A padlock flap on the front of a toolbox has to hang from the lid, and this is the fixed half of its hinge; 30,000 a year. Taking the seam between lid and body as height zero and their common front face as the datum, the hinge axis lies 5 mm below the seam and 4 mm out, on a 3 mm spring pin 26 mm long; the flap's own knuckle fills the middle 12.4 mm, and the lid's sheet is doubled by an inward fold up to 5.2 mm above the seam. The piece must never touch the body as the lid moves, and if a locked box is lifted with its latches undone it carries 250 N upward, in all weathers.

The piece is a 1 mm S355 strip, made in a progressive die. It has a flat pad for welding to the lid, a joggle outward, and two knuckles curled round the pin.

The pad is 32 mm wide and reaches 16 mm above the seam. That leaves nearly 11 mm above the lid's fold, where the welding electrodes meet only two sheets. Below it the strip steps out by 1.5 mm, and the knuckles hang over the body with that same gap.

Each knuckle is 6.3 mm wide and leaves 0.5 mm beside the flap's. At 250 N the strip where they begin sees 250 × 2 / 2.1 in bending plus 250 / 12.6 in tension, about 260 MPa. Mild sheet would open there; S355 holds.

The leaf is powder coated with the lid, but the 3 mm bores are masked so that the spring pin grips bare metal.

The part in FreeCAD (millimetres):

```python
"""Hasp leaf. y runs up from the hinge axis, which lies 5 mm below the seam; z runs out from the front face of lid and body."""

import FreeCAD as App
import Part
from FreeCAD import Vector
from math import copysign, cos, radians, sin

T = 1  # the strip's thickness
HASP_W = 26
HASP_KNUCKLE = 12.4
HASP_PLAY = 0.5
HASP_NOTCH = 3.4
HASP_R = 2
CURL = 290
BORE = 3
PAD_W, PAD_TOP, PAD_WING, PAD_H = 32, 21, 12.5, 13  # welded to the lid above its hem
JOGGLE, JOGGLE_ANGLE = 1.5, 30  # leaf and flap stand clear of the body
JOGGLE_RUN = (JOGGLE - 3 * T * (1 - cos(radians(JOGGLE_ANGLE)))) / sin(radians(JOGGLE_ANGLE))
PAD_RUNS = [PAD_H, (-JOGGLE_ANGLE, T), JOGGLE_RUN, (JOGGLE_ANGLE, T),
            PAD_TOP - PAD_H - 3 * T * sin(radians(JOGGLE_ANGLE)) - JOGGLE_RUN * cos(radians(JOGGLE_ANGLE)), (-CURL, BORE / 2)]


def bent(x, t, start, heading, runs):
    """The section of a bent sheet, in the yz plane at x: one face follows the runs, and the metal lies to its left."""
    sides = []
    for side in (0, t):
        way = radians(heading)
        first = last = Vector(x, start[0] - side * sin(way), start[1] + side * cos(way))
        edges = []
        for run in runs:
            if isinstance(run, tuple):
                turn = radians(run[0])
                r = copysign(run[1] + (t - side if turn > 0 else side), turn)
                cy, cz = last.y - r * sin(way), last.z + r * cos(way)
                middle, end = [Vector(x, cy + r * sin(a), cz - r * cos(a)) for a in (way + turn / 2, way + turn)]
                edges.append(Part.Arc(last, middle, end).toShape())
                way += turn
            else:
                end = last + Vector(0, run * cos(way), run * sin(way))
                edges.append(Part.makeLine(last, end))
            last = end
        sides.append((first, edges, last))

    (near_first, near, near_last), (far_first, far, far_last) = sides
    return Part.Face(Part.Wire(near + [Part.makeLine(near_last, far_last)]
                               + far[::-1] + [Part.makeLine(far_first, near_first)]))


def both_sides(corners):
    """The corners, and back along their mirror image about x = 0."""
    return corners + [(-x, y) for x, y in reversed(corners)]


def upright(solid):
    """The solid's edges along z."""
    return [e for e in solid.Edges if abs(e.tangentAt(e.FirstParameter).z) > 0.999]


inner = HASP_KNUCKLE / 2 + HASP_PLAY
wing = PAD_TOP - PAD_WING

corners = both_sides([(PAD_W / 2, PAD_TOP), (PAD_W / 2, wing), (HASP_W / 2, wing),
                      (HASP_W / 2, -HASP_NOTCH), (inner, -HASP_NOTCH), (inner, HASP_NOTCH)])
outline = Part.Face(Part.makePolygon([Vector(x, y, -PAD_H) for x, y in corners + corners[:1]]))
outline = outline.extrude(Vector(0, 0, 2 * PAD_H))
# the inside corners under the wings and those of the notch
outline = outline.makeFillet(0.5, [e for e in upright(outline)
                                   if abs(e.CenterOfMass.x) < HASP_W / 2 + 1 and 0 < e.CenterOfMass.y < wing + 1])
# the pad's outer corners
outline = outline.makeFillet(HASP_R, [e for e in upright(outline) if abs(e.CenterOfMass.x) > PAD_W / 2 - 0.01])

leaf = bent(-PAD_W / 2, T, (PAD_TOP, T), 180, PAD_RUNS).extrude(Vector(PAD_W, 0, 0)).common(outline)

result = leaf
Part.show(result)
```
